- Closes the opening in a floor robot's belly through which the right wheel's swing arm is fitted, and keeps the arm in its bearings.
- Datum: robot's centre on the floor; x forward, y left, z up.
- Opening: about x 23 to 68, y -68 to -141. The belly round it lies at z 10, rises 18° beyond radius 135, and has a conical brush dish about (87.5, -106), from z 10 at radius 31 to z 17 at radius 21.
- Tyre: y -97 to -114. It reaches x 28.3 when the arm hangs, and must stay clear.
- Arm pivot: x 47.05, z 30.05. Its journals, 27 and 7 across, lie in slots open below, at y -108.1 to -111.5 and -131 to -134.4.
- The hanging arm's lower edge crosses z 14 at x 40.0, sloping 32°, between y -119.5 and -130.3. It must stop there, with about 20 N.
- Chassis screw bosses, which end 3.8 mm above the belly's face: (62.5, -73.5), (28.5, -89.5), (38.5, -136.3).
- The robot's weight bears on the slots' roofs.
- 60,000 a year.

Since the slots' roofs carry the robot, this piece only holds the arm while the robot is lifted. A 2 mm moulded plate in PC-ABS is enough. It follows the belly, slope and brush dish included, so nothing catches on a threshold.

Two tongues rise into the slots and end in hollows of 27.3 and 7.2 mm, which complete the bearings with 0.2 to 0.3 mm of play. A 2 mm rib at x 40.0 meets the hanging arm at z 14. A solid bed 0.3 mm lower backs it and ties it to the larger tongue.

The screws sit in cups: the seat lies 2.2 mm above the outer face, deeper than the 1.8 mm head of a 2.2 mm screw. The cup at (38.5, -136.3) stands on the 18° slope, where a seat at 2.2 mm would give the outboard edge of the 4.2 mm head only 1.5 mm of depth. This seat therefore lies at 2.6 mm, which gives that edge 1.9 mm and leaves 1.2 mm of plastic between head and boss. A level underside to this cup would stand 0.2 mm proud of the belly outboard and leave a 0.2 mm slit over the plate inboard, which no mould can form. So the cup's wall runs down into the plate and ends inside it, parallel to the belly's slope. Everything draws up and down, so the mould needs no slides.

The model, in build123d:

```python
"""Right wheel cover."""

import functools
import math
from build123d import *

WALL = 2.0
DRAFT = 1.0
SLIM = 0.6
PLAY = 0.2
SMALL, MEDIUM, LARGE = 2.2, 2.5, 2.9  # thread-forming screws
CLEAR = {SMALL: 2.6, MEDIUM: 2.9, LARGE: 3.4}
BODY_R = 163.0
BELLY_Z, BELLY_R, SKIRT_Z = 10.0, 135.0, 19.0
RAMP_X, RAMP_R, RAMP_ANGLE = -97.5, 200.0, 9.0  # the cone that lifts the nose over steps
CUP_D, CUP_SEAT, CUP_TOP = 7.4, 2.2, 3.8  # the cups that sink the covers' screws
SLOPE_SEAT = 2.6  # for a cup on the belly's slope, so that the head's outboard edge is sunk too
PINION_M = 0.5
PINION_Z = 10
WHEEL_STAGES = [(PINION_M, PINION_Z, 30), (0.6, 12, 34), (0.6, 13, 40), (0.8, 10, 31)]


def polar(r, angle, about=(0, 0)):
    return (about[0] + r * math.cos(math.radians(angle)), about[1] + r * math.sin(math.radians(angle)))


def tan(angle):
    return math.tan(math.radians(angle))


def both(points):
    """Each point, and its mirror on the right side."""
    return [(x, s * y) for x, y in points for s in (1, -1)]


def train(stages, angles, start=(0, 0)):
    """The centres of a gear train's shafts, each stage running off at its angle."""
    centres = [start]
    for (module, driving, driven), angle in zip(stages, angles):
        centres.append(polar(module * (driving + driven) / 2, angle, centres[-1]))
    return centres


TYRE_D = 65.0
AXLE_X, ARM_Y, ARM_RISE, ARM_DROP = -9.0, 115.5, 2.5, 26.5
WHEEL_SHAFTS = train(WHEEL_STAGES, [0] * 4)
ARM_L = WHEEL_SHAFTS[-1][0]
PIVOT_X, PIVOT_Z = polar(ARM_L, -ARM_RISE, (AXLE_X, TYRE_D / 2))
ARM_DEPTH = 13.0
ARM_LID = 1.8
ARM_ROUNDS = [(0, 0, 14.3), (*WHEEL_SHAFTS[1], 11.3), (*WHEEL_SHAFTS[3], 15.4), (*WHEEL_SHAFTS[4], 15.3)]
SLEEVE_D, TRUNNION_D = 27.0, 7.0
WELL_IN = 111.5
WELL_OUT = 131.0
WELL_WALL = 3.4
COVER = [(68, 68), (68, 116), (62, 129), (43, 141), (33, 141), (33, 135.5), (37, 131), (37, 115), (30, 115), (30, 95.7), (23.5, 95.7), (23.5, 76), (30, 68)]
COVER_SCREWS = [(62.5, 73.5), (28.5, 89.5), (38.5, 136.3)]
BRUSH_AT = (87.5, 106.0)
DISH_R = 31.0
DISH_FLAT = 21.0
DISH_Z = 17.0


def outline(*points, r=0):
    with BuildSketch() as sketch:
        area = sum(a[0] * b[1] - a[1] * b[0] for a, b in zip(points, (*points[1:], points[0])))
        Polygon(*(points if area > 0 else points[::-1]), align=None)
        if r:
            fillet(sketch.vertices(), r)
    return sketch.sketch


def rect(x0, x1, y0, y1, r=0):
    return outline((x0, y0), (x1, y0), (x1, y1), (x0, y1), r=r)


def faces_of(shapes):
    return [f for s in (shapes if isinstance(shapes, list) else [shapes]) for f in s.faces()]


def prism(shapes, z0, z1, draft=0, on=Plane.XY):
    """Solids that have the outlines at z0 and narrow by the draft toward z1."""
    solids = []
    for face in faces_of(shapes):
        face = face if face.normal_at().Z > 0 else -face
        solid = Solid.extrude_taper(face, (0, 0, abs(z1 - z0)), draft) if draft else Solid.extrude(face, (0, 0, abs(z1 - z0)))
        solids.append(on * (Pos(0, 0, z0) * (solid if z1 > z0 else solid.mirror(Plane.XY))))
    return solids


def rods(d, centres, z0, z1, draft=0, on=Plane.XY):
    """Round solids of diameter d at z0; a negative draft widens them toward z1."""
    tall, end = abs(z1 - z0), d / 2 - abs(z1 - z0) * tan(draft)
    places = [Plane((c[0], c[1], z0), x_dir=(0.6, 0.8, 0), z_dir=(0, 0, z1 - z0)) for c in centres]
    return [on * (Solid.make_cone(d / 2, end, tall, p) if draft else Solid.make_cylinder(d / 2, tall, p)) for p in places]


def turned(*points, rounds=None):
    """A solid of revolution about z through the (r, z) points; rounds: a radius for some corners, by their number."""
    with BuildPart() as part:
        with BuildSketch(Plane.XZ) as section:
            Polygon(*points, align=None)
            for k, r in (rounds or {}).items():
                fillet(section.vertices().sort_by_distance((*points[k], 0))[0], r)
        revolve(axis=Axis.Z)
    return part.part.rotate(Axis.Z, 173)


def cut(solids):
    add(solids, mode=Mode.SUBTRACT)


def within(solids, bound):
    return [s for solid in solids for s in (solid & bound).solids()]


def outside(solids, *bounds):
    return [s for solid in solids for s in solid.cut(*bounds).solids()]


SIDE = Plane.XZ  # sketch x and z; it extrudes toward -y


def brush_dishes(lift):
    slope = (DISH_Z - BELLY_Z) / (DISH_R - DISH_FLAT)
    return [Pos(*at, lift) * turned((0, 0), (DISH_R + BELLY_Z / slope, 0), (DISH_FLAT, DISH_Z), (0, DISH_Z)) for at in both([BRUSH_AT])]


@functools.cache
def belly(lift, ramp=True, dishes=True):
    """All that lies above the underside, raised by lift."""
    low, far = BELLY_Z + lift, 170
    rise = (SKIRT_Z - BELLY_Z) / (BODY_R - BELLY_R) * (far - BELLY_R)
    with BuildPart() as part:
        add(turned((0, low), (BELLY_R, low), (far, low + rise), (far, 90), (0, 90)))
        if ramp:
            cut(Pos(RAMP_X, 0) * turned((RAMP_R - 10, low - 10 * tan(RAMP_ANGLE)), (RAMP_R + 90, low + 90 * tan(RAMP_ANGLE)), (RAMP_R + 90, 0), (RAMP_R - 10, 0)))
        if dishes:
            cut(brush_dishes(lift))
    return part.part


def belly_z(at):
    return BELLY_Z + max(0, (math.hypot(*at) - BELLY_R) * (SKIRT_Z - BELLY_Z) / (BODY_R - BELLY_R))


def cups(centres):
    """Sunk seats for a cover's screws."""
    for at in centres:
        z = belly_z(at)
        seat = z + (SLOPE_SEAT if z > BELLY_Z else CUP_SEAT)
        add(within(rods(CUP_D, [at], BELLY_Z, z + CUP_TOP), belly(1)))  # the wall ends inside the plate, on the slope too
        cut(rods(4.9, [at], z - 3, seat, DRAFT) + rods(CLEAR[SMALL], [at], z, z + CUP_TOP))


def arm_stop_x(z):
    """Where the dropped arm's lower edge passes the height z."""
    (xa, _, ra), (xb, _, rb) = ARM_ROUNDS[1:3]
    slope = ARM_DROP - ARM_RISE + math.degrees(math.asin((rb - ra) / (xb - xa)))
    x0, z0 = polar(ra, slope - 90, polar(xa, 180 + ARM_DROP - ARM_RISE, (PIVOT_X, PIVOT_Z)))
    return x0 + (z - z0) / tan(slope)


def make_left_wheel_cover():
    stop_z = 14.0
    with BuildPart() as part:
        add(outside(within(prism(outline(*COVER), 5, 30), belly(0)), belly(WALL)))
        # tongues that close the arm's two bearings, and the stop that the arm drops onto, with the bed that ties them together
        tongues = prism(rect(PIVOT_X - SLEEVE_D / 2, PIVOT_X + SLEEVE_D / 2, WELL_IN - WELL_WALL, WELL_IN), BELLY_Z, PIVOT_Z - 6, SLIM)
        tongues += prism(rect(PIVOT_X - TRUNNION_D / 2, PIVOT_X + TRUNNION_D / 2, WELL_OUT, WELL_OUT + WELL_WALL), BELLY_Z, PIVOT_Z - 1.8, SLIM)
        tongues += prism(rect(arm_stop_x(stop_z), arm_stop_x(stop_z) + WALL, ARM_Y + 4, ARM_Y + ARM_DEPTH + ARM_LID), BELLY_Z, stop_z)
        tongues += prism(rect(arm_stop_x(stop_z) + 0.2, PIVOT_X + 11, WELL_IN - 1, WELL_OUT - 0.3), BELLY_Z, stop_z - 0.3)
        add(within(tongues, belly(1)))
        cut(rods(SLEEVE_D + 0.3, [(PIVOT_X, PIVOT_Z)], -WELL_IN - 1, -100, on=SIDE) + rods(TRUNNION_D + PLAY, [(PIVOT_X, PIVOT_Z)], -140, -WELL_OUT + 1, on=SIDE))
        cups(COVER_SCREWS)
    return part.part


with BuildPart() as part:
    add(mirror(make_left_wheel_cover(), about=Plane.XZ, mode=Mode.PRIVATE))

result = part.part
```
